A pull on the trailer cable must end in the socket's housing and never reach the wire joints. Design the piece that presses the sheath down.

Zero height is the top of two flat pads in the housing. Each has a screw hole, 15 mm either side of the cable, for a 2.9 x 9.5 mm tapping screw with a 5.5 mm head; the hole is 6.3 mm deep. Between the pads the cable lies on two round ridges across its path, 3.2 mm apart, with their tops 2.6 mm below zero.

The sheath is 7 to 9 mm thick and soft. It must hold against 100 N. The cover's underside is 10.2 mm above zero. Along the cable there is 3.3 mm from the screws' line to the housing's end wall; sideways there is 28 mm each way. Damp air, -30 to 80 °C. The yearly need is 50,000.

One piece has to grip both a 7 and a 9 mm sheath. I use a bridge with two feet and an arch 2.5 mm high. Seated on the pads it leaves 2.6 + 2.5 = 5.1 mm, which squeezes the thin sheath by a quarter. The thick one, squeezed as much, holds the bridge about 1.6 mm up, and the screws still reach 9.5 - 3.7 - 1.6 = 4.2 mm into their holes. Their points take about 2.3 mm of that, which leaves 1.9 mm of full thread. In the housing's PA6 that shears over π x 2.9 x 1.9 = 17 mm², about 260 N a screw at 15 N/mm². With friction of 0.3 above and below the sheath, the pull needs 100 / 0.6 = 167 N of squeeze, or 83 N a screw.

It is moulded in PA6 in a two-plate mould, with the arch in the core. It is 37 mm long and 6 mm wide, so it clears the end wall by 0.3 mm. Holes of 3.4 mm let the screws pass freely.

The middle must not bow. Its web is 3.1 mm thick, and three ribs 1.3 mm high run along the top. They raise its second moment of area from about 13 to 29 mm⁴. The top reaches 6.9 mm, or 8.5 mm on a thick cable, still 1.7 mm under the cover.

As drawn, though, the bridge is too weak for 100 N. The squeeze of 167 N midway between screws 30 mm apart bends it with 167 x 30 / 4 = 1250 Nmm. That is 1250 x 2.4 / 29 = 104 N/mm² at the ribs' tops, while damp PA6 yields at about 40, and the middle would bow by some 3 mm. The bridge must be solid in place of the ribs, 1 mm higher than they are, and the clamp moulded in PA6 with 30% glass. At 5.2 mm wide and 5.4 mm thick its section modulus is 5.2 x 5.4² / 6 = 25 mm³, so the stress falls to 50 N/mm², about half of what that material bears when damp, and the bow to about 0.2 mm. On a thick cable 0.7 mm is then left under the cover, or 0.5 mm with the bow. The grip at 100 N needs a test.

CAD program (CadQuery, mm):

```python
"""Cable clamp."""

import cadquery as cq

DRAFT = 1
CLEAR_D = 3.4
CLAMP_X = 15
CLAMP_L = 37
CLAMP_W = 6
CLAMP_H = 3.7
ARCH_L, ARCH_H, BRIDGE_TOP, CLAMP_RIB_L, CLAMP_RIB_PITCH = 22.5, 2.5, 5.6, 20.6, 2


def level(z, y=0):
    return cq.Workplane("XY", origin=(0, y, z))


def pair(x, y=0):
    return [(-x, y), (x, y)]


clamp = (
    level(0)
    .placeSketch(cq.Sketch().rect(CLAMP_L, CLAMP_W).vertices().fillet(1.5))
    .extrude(CLAMP_H, taper=DRAFT)
    .faces(">Z")
    .edges()
    .fillet(0.25)
)

arch = cq.Sketch().trapezoid(ARCH_L, ARCH_H, 50).vertices(">Y").fillet(3)
clamp = clamp.cut(
    cq.Workplane("XZ", origin=(0, 0, ARCH_H / 2))
    .placeSketch(arch)
    .extrude(CLAMP_W, both=True)
)

bridge = (
    level(CLAMP_H)
    .rect(ARCH_L, CLAMP_W - 0.7)
    .workplane(offset=BRIDGE_TOP - CLAMP_H)
    .rect(CLAMP_RIB_L + 0.2, CLAMP_W - 0.8)
    .loft()
)
ribs = (
    level(BRIDGE_TOP)
    .pushPoints([(0, -CLAMP_RIB_PITCH), (0, 0), (0, CLAMP_RIB_PITCH)])
    .rect(CLAMP_RIB_L, 1.1)
    .extrude(1.3, taper=6)
)
clamp = clamp.union(bridge).union(ribs).faces(">Z").edges("|Y").fillet(1.2)

holes = level(0).pushPoints(pair(CLAMP_X)).circle(CLEAR_D / 2).extrude(CLAMP_H)

result = clamp.cut(holes)
```
